Each rotor of our quadcopter has two folding blades that pivot between a hub and a cap. This note is about the cap; 200,000 a year.

Datum is the rotor's axis, at the top of the hub's central post, on which the cap rests. Below it the blade roots, 8 mm wide and 3 mm thick, lie in a gap of 3.2 mm. Three steel rivets stand in a row, one on the axis and one 8.7 mm to each side. Their shoulders are 2.2 mm thick and rise 1.1 mm above the datum; the heads on top are 2.9 mm across and 0.7 mm high, and should end flush.

Blades must swing freely but not rattle. At 9,500 rpm each pulls outward with about 77 N, and the cap takes half of that at each outer rivet. Expect knocks from grass and fingers.

The rivets set the thickness: 1.1 mm under the heads and 0.7 mm beside them make 1.8 mm. The heads sink into counterbores 3.02 mm across, so the top is flush and nothing catches.

In plan the cap is a slot shape, 26 × 9 mm. That covers the 8 mm roots and leaves 4.3 mm from each outer pivot to the end. The two blades pull against each other through the cap. At an outer hole about 11 mm² of section is left, so 38 N makes some 3.5 MPa.

This is low for PA6-GF30, which I choose because it is stiff and keeps the pivots' spacing under load. It is injection moulded. The 2.32 mm holes are 0.12 mm wider than the shoulders, enough to drop three rivets in at once. The upper edge is rounded by 0.6 mm, for the air and for fingers.

The part in build123d (millimetres):

```python
"""Propeller cap."""

from build123d import *

BLADE_PIVOT = 8.7
HUB_CAP = (26, 9)
HUB_CAP_T = 1.8
HUB_PIN_D, HUB_PIN_HEAD, RIVET_PLAY = 2.2, (2.9, 0.7), 0.12


def pairs(*places):
    return [(side * x, *rest) for x, *rest in places for side in (1, -1)]


with BuildPart() as cap:
    with BuildSketch():
        SlotOverall(*HUB_CAP)
    extrude(amount=HUB_CAP_T)
    fillet(cap.edges().group_by(Axis.Z)[-1], 0.6)
    with Locations((0, 0, HUB_CAP_T), *pairs((BLADE_PIVOT, 0, HUB_CAP_T))):
        CounterBoreHole((HUB_PIN_D + RIVET_PLAY) / 2, (HUB_PIN_HEAD[0] + RIVET_PLAY) / 2, HUB_PIN_HEAD[1])

result = cap.part
```
